- Stands one end of a 2 kg capacitor on two cabinet insulators, and passes 100 A RMS at 2 MHz to a strap.
- Datum: the insulator tops, z = 0, and the vertical plane of the clamp's mounting face, x = 0; x runs outward, away from the capacitor.
- Capacitor axis: 55 mm high.
- Clamp flange: 82.6 mm across, six holes for 1/4 inch bolts on a 70.1 mm circle, two of them level with the axis.
- The capacitor's 50.8 mm domed end reaches to x = 9.
- Insulators: No. 10 screws at x = 11.5, 65 mm apart, centred under the axis.
- In handling, the whole weight of 20 N may push along the axis on one bracket.
- Strong radio-frequency field; dry air.
- Make 2,000 a year.

Everything here lies in two flat planes, so one bent sheet does the job. Steel would heat in the field; aluminium 5052-H32 conducts, is light and bends well. Laser cutting needs no tooling for 2,000 a year.

The upright is 88 mm wide with a round top at 97 mm, so it backs the whole clamp flange. A 55 mm window clears the domed end, and six 6.8 mm holes take the bolts.

The foot turns outward, where the insulator screws are, and is 21 mm long. Its 5.2 mm holes are drilled after bending, which keeps their distance from the upright true. Their edges stay 3.9 mm clear of the bend, whose inside radius equals the 2.5 mm thickness.

With 20 N pushing along the axis, the foot at its holes sees 20 × 54 / 81 = 13 MPa, far below yield.

The model, in build123d:

```python
"""Bracket."""

from build123d import *

BOLT_CIRCLE, BOLTS, BOLT_HOLE = 70.1, 6, 6.8
BRACKET_W, BRACKET_T, AXIS_H, BRACKET_H, WINDOW_D = 88, 2.5, 55, 97, 55
FOOT_L, FOOT_HOLE, FOOT_HOLE_AT, FOOT_PITCH = 21, 5.2, 11.5, 65
BEND_R = BRACKET_T  # the tightest bend that 5052 bears


def contour(corners):
    with BuildLine() as line:
        if radii := [c[2] for c in corners if c[2:]]:
            FilletPolyline([c[:2] for c in corners], radius=radii)
        else:
            Polyline(corners)
    return line.wire()


def wall(corners, thickness, side):
    """Section of an even wall: outside its profile (RIGHT) or inside it (LEFT)."""
    with BuildSketch(Plane.XZ) as section:
        make_face(contour(corners).offset_2d(thickness, side=side).edges())
    return section.sketch


with BuildPart() as bracket:
    extrude(wall([(0, BRACKET_H), (0, 0, BEND_R + BRACKET_T), (FOOT_L, 0)], BRACKET_T, Side.LEFT), BRACKET_W / 2, both=True)
    with BuildSketch(Plane.YZ):
        SlotOverall(2 * BRACKET_H, BRACKET_W, rotation=90)
        with Locations((0, AXIS_H)):
            Circle(WINDOW_D / 2, mode=Mode.SUBTRACT)
            with PolarLocations(BOLT_CIRCLE / 2, BOLTS):
                Circle(BOLT_HOLE / 2, mode=Mode.SUBTRACT)
    extrude(amount=FOOT_L, mode=Mode.INTERSECT)
    with Locations((FOOT_HOLE_AT, 0)), GridLocations(0, FOOT_PITCH, 1, 2):
        Hole(FOOT_HOLE / 2)

result = bracket.part
```
